A pool robot's brush roller gets its drive at the outer end, from a toothed track through this part. Along the roller's axis, with y from the robot's middle plane, a PVC tube of 44 mm diameter ends at y 165, bored to 36 mm for 23 mm and notched twice, 6 mm wide and 8 mm long; from outside, a fixed stub tapering from 15.1 to 14.7 mm reaches in to y 170, with a shoulder at y 190.9. A separate ring lies on the tube against this part; its flange, of 33.5 mm radius, ends at y 165 and keeps the track off the brush. The track lies between y 166 and 188, its pitch line 31 mm from the axis and 1.5 mm above the tooth roots, with teeth 3 mm high, 5 mm wide at the root and 10.8 mm apart. It works under water; in a jam it passes up to 6 N m and the track pulls it sideways with up to 390 N. The tube must flood and drain, and 120,000 are needed yearly.

A 31 mm pitch radius and 10.8 mm pitch make 18 grooves. Acetal suits both teeth and bearing: it slides on the stub with only water between them and hardly swells. A flange of 33.5 mm radius outside the teeth keeps the track from walking off outward, as the ring on the tube does inward.

The moulding is hollow, with a rim about 2.3 mm thick below the grooves, six 2 mm ribs and a hub, which saves material and cooling time. Between the grooves it is 5.6 mm thick; it cools last there and may sink a little, which the track's teeth allow with 0.6 mm of room on either side. The bore tapers with the stub and leaves about 0.4 mm of play.

A 22 mm spigot enters the tube. Eight narrow ribs stand 0.09 mm tight on diameter; they centre it and crush a little, where a full cylinder would need a closer bore. Friction isn't trusted with the torque: two keys in the notches take it, at 6 N m / (2 × 19 mm) = 158 N each. Six 4.2 mm holes let water in and out of the tube.

The part in build123d (millimetres):

```python
"""Roller wheel. Z runs along the roller's axis from the robot's middle plane: it is the brief's y."""

import math
from build123d import *

WALL = 2.5  # usual moulded wall
DRAFT = 0.6  # least draft, degrees
WHEEL_TEETH = 18
WHEEL_PITCH_R = 31
TRACK_WEB = 3
TRACK_TOOTH = 3
FLANGE_R = 33.5
WHEEL_IN, WHEEL_OUT = 165, 190.5
STUB_D = 15  # the fixed stub's nominal diameter
TUBE_SEAT = 36
TUBE_SEAT_L = 23
KEY_W, KEY_L = 6, 8  # notch in a tube's end


def slope(angle):
    return math.tan(math.radians(angle))


def polar(r, angle, about=(0, 0)):
    return (about[0] + r * math.cos(math.radians(angle)), about[1] + r * math.sin(math.radians(angle)))


def rect(x0, x1, y0, y1, r=0):
    return [(x0, y0, r), (x1, y0, r), (x1, y1, r), (x0, y1, r)]


def corners_of(corners):
    """Each corner's point and radius, and the directions of the sides before and after it."""
    points = [Vector(c[0], c[1]) for c in corners]
    for k, c in enumerate(corners):
        yield points[k], c[2] if len(c) > 2 else 0, (points[k] - points[k - 1]).normalized(), (points[(k + 1) % len(points)] - points[k]).normalized()


def inset(corners, by):
    """An anticlockwise outline moved inward, its radii following."""
    moved = []
    for point, r, before, after in corners_of(corners):
        point += Vector(-before.Y - after.Y, before.X + after.X) * (by / (1 + before.dot(after)))
        moved.append((point.X, point.Y, r and max(r - math.copysign(1, before.cross(after).Z) * by, 0.3)))
    return moved


def outline(corners):
    """A face from corners (x, y) or (x, y, radius)."""
    ends = []
    for point, r, before, after in corners_of(corners):
        half = math.acos(max(-1, min(1, before.dot(after)))) / 2
        crest = point + (after - before).normalized() * (r / math.cos(half) - r) if r else None
        ends.append((point - before * (r * math.tan(half)), crest, point + after * (r * math.tan(half))))
    edges = []
    for (start, crest, end), following in zip(ends, ends[1:] + ends[:1]):
        if crest is not None:
            edges.append(Edge.make_three_point_arc(start, crest, end))
        edges.append(Edge.make_line(end, following[0]))
    return Face(Wire(edges))


def blend(levels, plane=Plane.XY, mode=Mode.ADD):
    """A ruled loft through (corners, height) levels."""
    add(Solid.make_loft([(plane.offset(z) * outline(corners)).outer_wire() for corners, z in levels], ruled=True), mode=mode)


def pad(corners, z0, z1, draft=DRAFT, plane=Plane.XY, mode=Mode.ADD):
    """An outline at z0, extruded to z1 and narrowing by the draft."""
    if draft:
        blend([(corners, z0), (inset(corners, abs(z1 - z0) * slope(draft)), z1)], plane, mode)
    else:
        extrude(plane.offset(z0) * outline(corners), amount=z1 - z0, dir=plane.z_dir, mode=mode)


def turned(profile, places=((0, 0),), plane=Plane.XY, mode=Mode.ADD):
    """A profile of (r, z) corners, revolved at each place."""
    solid = Solid.revolve(Plane.XZ * outline(profile), 360, Axis.Z)
    add([plane * solid.moved(Pos(*place)) for place in places], mode=mode)


def boss(places, d, z0, z1, draft=DRAFT, plane=Plane.XY, mode=Mode.ADD, lead=0):
    """Round bosses of diameter d at z0, narrowing to z1, where lead is a chamfer."""
    r, back = d / 2 - abs(z1 - z0) * slope(draft), math.copysign(lead, z1 - z0)
    turned([(0, z0), (d / 2, z0), *([(r, z1 - back), (r - lead, z1)] if lead else [(r, z1)]), (0, z1)], places, plane, mode)


def hole(places, d, z0, z1, draft=0, plane=Plane.XY, lead=0):
    """Holes of diameter d at their mouth z0, narrowing to z1, with a lead-in."""
    r, way = d / 2 - abs(z1 - z0) * slope(draft), math.copysign(lead, z1 - z0)
    turned([(0, z0), *([(d / 2 + lead, z0), (d / 2, z0 + way)] if lead else [(d / 2, z0)]), (r, z1), (0, z1)], places, plane, Mode.SUBTRACT)


def ribs(count, r0, r1, t, z0, z1, draft=DRAFT, start=0, mode=Mode.ADD):
    """A ring of radial ribs, t thick at z0."""
    with BuildPart() as rib:
        pad(rect(r0, r1, -t / 2, t / 2), z0, z1, draft)
    add([rib.part.rotate(Axis.Z, start + 360 * k / count) for k in range(count)], mode=mode)


CENTRE = [(0, 0)]


def toothed(teeth, pitch_r):
    """The outline of a wheel for the track, with a groove on +x."""
    tip, root = pitch_r - TRACK_WEB / 2, pitch_r - TRACK_WEB / 2 - TRACK_TOOTH - 0.3
    mouth, floor = math.degrees(math.asin(3.1 / tip)), math.degrees(math.asin(1.8 / root))
    return [polar(r, 360 * k / teeth + a) for k in range(teeth) for r, a in ((tip, -mouth), (root, -floor), (root, floor), (tip, mouth))]


RIM_R = WHEEL_PITCH_R - TRACK_WEB / 2 - TRACK_TOOTH - 2.6  # inside the toothed rim


def spigot(bore, z0, z1):
    """A hollow spigot with eight straight ribs, 0.09 tight in the tube's bored seat, and two keys for its notches"""
    way = math.copysign(1, z1 - z0)
    turned([(bore / 2 - 3.1, z0), (bore / 2 - 0.6, z0), (bore / 2 - 0.85, z1), (bore / 2 - 2.85, z1)])
    with BuildPart() as rib:
        blend([([(bore / 2 - 1.4, -half), (bore / 2 + crest, -flat), (bore / 2 + crest, flat), (bore / 2 - 1.4, half)], z)
               for crest, flat, half, z in ((0.045, 0.32, 1.5, z0), (0.045, 0.05, 1.23, z1 - 3 * way), (-0.9, 0.05, 0.46, z1 - way))])
    add([rib.part.rotate(Axis.Z, 22.5 + 45 * k) for k in range(8)])
    ribs(2, bore / 2 - 1.4, bore / 2 + 1.8, KEY_W - 0.3, z0, z0 + way * (KEY_L - 0.5))


with BuildPart() as wheel:
    pad(toothed(WHEEL_TEETH, WHEEL_PITCH_R), WHEEL_OUT - 2, WHEEL_IN)
    boss(CENTRE, 2 * FLANGE_R, WHEEL_OUT - 2, WHEEL_OUT)
    hole(CENTRE, 2 * RIM_R, WHEEL_OUT, WHEEL_IN + WALL, DRAFT)
    boss(CENTRE, STUB_D + 5.8, WHEEL_IN + 1, WHEEL_OUT)
    ribs(6, STUB_D / 2 + 1, RIM_R + 0.6, 2, WHEEL_IN + 1, WHEEL_OUT - 3)
    hole(CENTRE, STUB_D + 0.5, WHEEL_OUT, WHEEL_IN, DRAFT, lead=0.6)
    spigot(TUBE_SEAT, WHEEL_IN, WHEEL_IN - TUBE_SEAT_L + 1)
    hole([polar(12.7, 30 + 60 * k) for k in range(6)], 4.2, WHEEL_IN + WALL, WHEEL_IN)  # the tube floods and drains here

result = wheel.part
```
